- Job: the right-hand edge of a breaker panel's front. It stays screwed to the box while the rest of the front swings open on it.
- Datum: the vertical hinge pin's axis at mid-height; the pin is level with the front's face.
- Hinge: continuous, 1,829 mm long, centred, knuckle 4.5 mm across. Its leaf is welded behind this part and reaches 16 mm from the pin.
- Swinging frame: 2.5 mm steel, 1,981 mm tall, edge 0.75 mm left of the pin. Faces and backs of both must be level.
- Box: outer side 48 mm right of the pin, 1,943 mm tall. Cover at least 15 mm beyond it, also with the screws' play used up.
- Box holes: 1/4-20, 35.5 mm right of the pin, at 273.5 and 820.5 mm above and below the middle.
- Load: about 25 kg of frame and door hang from it when open.
- Indoors, within reach of hands. 3,000 a year.

Face and back both have to match the frame, so this is the same 2.5 mm DC01 sheet, cut to the same 1,981 mm height. It is a flat part with four holes and one long notch. A sheared blank and a turret punch make it without special tooling, and it is powder coated after welding.

The outer edge is 67 mm from the pin, 19 mm beyond the box. The holes are 9.5 mm, which gives a 6.35 mm screw about 1.6 mm each way, so at least 17.4 mm of cover remains.

Along the hinge the edge is let in to 3 mm from the pin, which clears the 2.25 mm knuckle radius by 0.75 mm. The notch is 1,830.5 mm long, with 0.75 mm to spare at each end. Above and below it the edge comes back to 0.75 mm from the pin, so the open seam is only 1.5 mm wide. The two outer corners, which a hand can meet, are rounded to 2 mm.

The model, in OpenSCAD:

```openscad
// Fixed strip. The origin is the middle of the whole front's face, so the hinge pin's axis is at x = SEAM_X, z = 0.
// x runs to the right, y up and z toward the user.

$fn = 96;

WIDTH = 546;
HEIGHT = 1981;
SHEET = 2.5;  // about 12 gauge
CORNER_R = 2;  // on the corners that a hand meets
SEAM_X = 206;
SEAM = 1.5;
HOLE_D = 9.5;  // for 1/4-20 screws, whose serrated heads cut the paint and earth the front
HOLE_COLUMNS = 483;
HOLE_PITCH = 547;
HOLE_ROWS = 4;
STRIP_X = [SEAM_X + SEAM / 2, WIDTH / 2];
PIANO_T = 1;
PIANO_PIN = 2.5;
PIANO_L = 1829;  // 72 in, let into the seam so that it ends inside the box's lips
PIANO_ROOM = 0.75;
PIANO_R = PIANO_PIN / 2 + PIANO_T;
LET_IN_W = 2 * (PIANO_R + PIANO_ROOM);
LET_IN_L = PIANO_L + 2 * PIANO_ROOM;

function spaced(count, pitch) = [for (k = [0 : count - 1]) (k - (count - 1) / 2) * pitch];

HOLE_ZS = spaced(HOLE_ROWS, HOLE_PITCH);

function span(size, middle = 0) = [middle - size / 2, middle + size / 2];

// A rectangle between two x and two y.
module patch(xs, ys) {
    translate([xs[0], ys[0]])
        square([xs[1] - xs[0], ys[1] - ys[0]]);
}

module outline() {
    difference() {
        hull() {
            patch([STRIP_X[0], STRIP_X[1] - CORNER_R], span(HEIGHT));
            for (y = span(HEIGHT - 2 * CORNER_R))
                translate([STRIP_X[1] - CORNER_R, y])
                    circle(r = CORNER_R);
        }
        patch(span(LET_IN_W, SEAM_X), span(LET_IN_L));
        for (z = HOLE_ZS)
            translate([HOLE_COLUMNS / 2, z])
                circle(d = HOLE_D);
    }
}

module strip() {
    translate([0, 0, -SHEET])
        linear_extrude(height = SHEET)
            outline();
}

strip();
```
